- Job: one side wall of a robotic finger's first link. It closes the link round the middle joint's drive and helps turn the link.
- Datum: knuckle axis; z to the fingertip, y to the back; depths from the finger's middle plane toward -x, in right-handed axes.
- Knuckle shaft: 4 mm end with flats 2.96 apart, depth 5.7 to 7.7; brings 0.59 N·m. A 10.8 mm cap, screwed to its end, bears on this wall at depth 7.8 and holds it on.
- Knuckle: hollowed to 5.8 mm radius round the axis; behind y = 5 its wall ends at z = 4.4.
- Drive: side face at depth 5.7; M1.6 threads at (y, z) = (8, 46) and (8, 50); a key at y 2.9 to 4.9, z 41 to 42.8, reaching depth 6.7. Torque 0.55 N·m.
- Fingertip: an 11.2 mm disc turns about z = 48 beside the drive; behind y = 5 its wall starts at z = 52.6 when the finger is straight.
- Link's other half: meets this wall at depth 5.7. The link's outline is 15.4 mm wide, from y = -6.8 to 12.7, with corners of 6 mm radius in front and 3 mm behind.
- Grip pad: 1 mm thick, wraps this side from z = 14 to 41 as far back as y = 2.6.
- Next finger's middle plane: 21 mm away.
- 1,200 a year; dry rooms.

The shaft's flats decide the material. With 0.59 N·m on two flats 2 mm long and 2.69 mm wide, the edge pressure is 3 × 590 / (2 × 2 × 1.345²) = 244 MPa. That is close to the yield of 6061 and about half that of 7075-T6, so the cover is 7075, milled from plate.

It is a flat wall, 2 mm thick, its outer edges rounded to 6 mm radius in front and 3 mm behind, with everything cut from its two faces. At the knuckle it ends in an 11.2 mm disc, 2.1 mm thick, with a 3.00 mm socket whose corners are relieved. At the other end a 5.8 mm radius notch clears the fingertip's disc by 0.2 mm.

The drive's torque enters as two opposite forces 6.1 mm apart, 550 / 6.1 = 90 N each: one on the key, in a seat 1.1 mm deep, the other at the two screws. Tightened to 400 N each, the screws hold 2 × 400 × 0.15 = 120 N by friction; their heads are sunk to leave 0.75 mm under them. The pad's recess leaves 1 mm of wall, but in front of y = -0.8 this follows the rounded corner down to a sharp edge at y = -3.8, to be deburred before the pad goes on. A vent slot 1.6 mm wide, two small windows and a 1.8 mm hole complete the wall.

The part in CadQuery (millimetres):

```python
"""Proximal cover. It lies on the -x side of the finger's middle plane: x is the brief's depth with a minus sign."""

import cadquery as cq

PROXIMAL = 48  # base axis to middle axis
CASE_FOOT = -7
GAP_HALF = 5.7  # the lands that a case is screwed by, and the cheeks that close on them
CASE_SCREWS = [(8, -2), (8, 2)]
CASE_KEY = (2.9, 4.9, CASE_FOOT, -5.2)
KEY_SEAT = (0.6, 0.8, 6.8)
SOCKET_FLATS = 3
LOBE_R, NOTCH_R, LOBE_HALF = 5.6, 5.8, 7.8
WALL_FRONT, WALL_TOP, CHEEK_FOOT = 5, 4.4, 4.6  # the seam behind a hinge
SOCKET, SOCKET_RELIEF = (SOCKET_FLATS, 4.04, 0.8), 1.35  # takes a shaft end; its corners are run on to here, past the edges of the flats
HEAD_ROOM_D = 3.4
CLEAR_16 = 1.8
CLOSE_16 = 1.7  # ISO 273 fine
SHORT_SEAT = 6.45
FINGER_HALF, FINGER_FRONT, FINGER_BACK, FRONT_R, BACK_R = 7.7, -6.8, 12.7, 6, 3
LOBE_BLEND = [(3.45, CHEEK_FOOT, 0.8), (4.5, 3.15), (0, 2)]
PAD_T = 1
PROXIMAL_SIDE = [(-5.2, 2), (-6.9, 6), (-6.9, 39.4), (0.6, 42.4), (WALL_FRONT, 46), (WALL_FRONT, PROXIMAL + WALL_TOP), (12.3, PROXIMAL + WALL_TOP), (12.3, 41.7), (13, 41),
                 (13, 10.6), (12.3, 9.9), (12.3, CHEEK_FOOT), *LOBE_BLEND]
PROXIMAL_PAD = [(-9, 14), (2.6, 14, 1.6), (2.6, 41.4, 1.6), (-4, 38.6, 4), (-9, 38.6)]
PROXIMAL_VENT = ((5.2, 15.5), (5.2, 38), 1.6)
PROXIMAL_WINDOWS = [[(-0.6, 6.9, 0.9), (5.2, 6.9, 0.9), (3.4, 13.6, 0.9)], [(5, 13, 0.8), (8.6, 5.4, 0.8), (9.2, 13, 0.8)]]
PROXIMAL_HOLE = (8.8, 24)


def side(x):
    """Workplane across x; its axes are y and z, and its normal is +x."""
    return cq.Workplane("YZ", origin=(x, 0, 0))


def outline(corners, depth=10):
    """A prism through corners (y, z), outward from the cover's inner face; a third number rounds that corner."""
    body = side(-GAP_HALF).polyline([c[:2] for c in corners]).close().extrude(-depth)
    for y, z, *radius in corners:
        if radius:
            corner = cq.selectors.NearestToPointSelector((-GAP_HALF - depth / 2, y, z))
            body = body.edges(corner).fillet(radius[0])
    return body


def finger_section(wall=0):
    """The finger's rounded bar, less a wall all round."""
    x, y0, y1 = FINGER_HALF - wall, FINGER_FRONT + wall, FINGER_BACK - wall
    return (
        cq.Workplane("XY")
        .center(0, (y0 + y1) / 2)
        .rect(2 * x, y1 - y0)
        .extrude(PROXIMAL + LOBE_R)
        .edges("|Z and <Y").fillet(FRONT_R - wall)
        .edges("|Z and >Y").fillet(BACK_R - wall)
    )


inner = side(-GAP_HALF)

cover = outline(PROXIMAL_SIDE).intersect(finger_section())

# hinge notch, vent and windows
cover = cover.copyWorkplane(inner).center(0, PROXIMAL).circle(NOTCH_R).cutBlind(-10)
(vent_y, vent_z0), (_, vent_z1), vent_width = PROXIMAL_VENT
cover = (
    cover.copyWorkplane(inner)
    .center(vent_y, (vent_z0 + vent_z1) / 2)
    .slot2D(vent_z1 - vent_z0 + vent_width, vent_width, 90)
    .cutBlind(-10)
)
for window in PROXIMAL_WINDOWS:
    cover = cover.cut(outline(window))

# room for the pad
cover = cover.cut(outline(PROXIMAL_PAD).cut(finger_section(PAD_T)))

# the round cheek that a module's shaft end drives
cover = cover.copyWorkplane(inner).circle(LOBE_R).extrude(-(LOBE_HALF - GAP_HALF))

# the hole for a shaft end with two flats
flats, height, corner = SOCKET
cover = cover.copyWorkplane(inner).rect(flats - 2 * corner, height).cutBlind(-10)
for y in (corner - flats / 2, flats / 2 - corner):
    cover = (
        cover.copyWorkplane(inner)
        .center(y, 0)
        .slot2D(2 * SOCKET_RELIEF + 2 * corner, 2 * corner, 90)
        .cutBlind(-10)
    )

# counterbored holes for M1.6 screws
screws = [(y, PROXIMAL + z) for y, z in CASE_SCREWS]
cover = cover.copyWorkplane(inner).pushPoints(screws).circle(CLOSE_16 / 2).cutBlind(-6)
cover = cover.copyWorkplane(side(-SHORT_SEAT)).pushPoints(screws).circle(HEAD_ROOM_D / 2).cutBlind(-6)

# room for a case's key; it runs out into the hinge's notch
(y0, y1, z0, _), (overrun, key_corner, floor) = CASE_KEY, KEY_SEAT
key_seat = (
    cq.Workplane("XY")
    .box(2 * floor, y1 - y0, overrun - z0)
    .edges("|X").fillet(key_corner)
    .translate((0, (y0 + y1) / 2, PROXIMAL + (z0 - overrun) / 2))
)
cover = cover.cut(key_seat)

cover = cover.copyWorkplane(inner).pushPoints([PROXIMAL_HOLE]).circle(CLEAR_16 / 2).cutBlind(-3)

result = cover
```
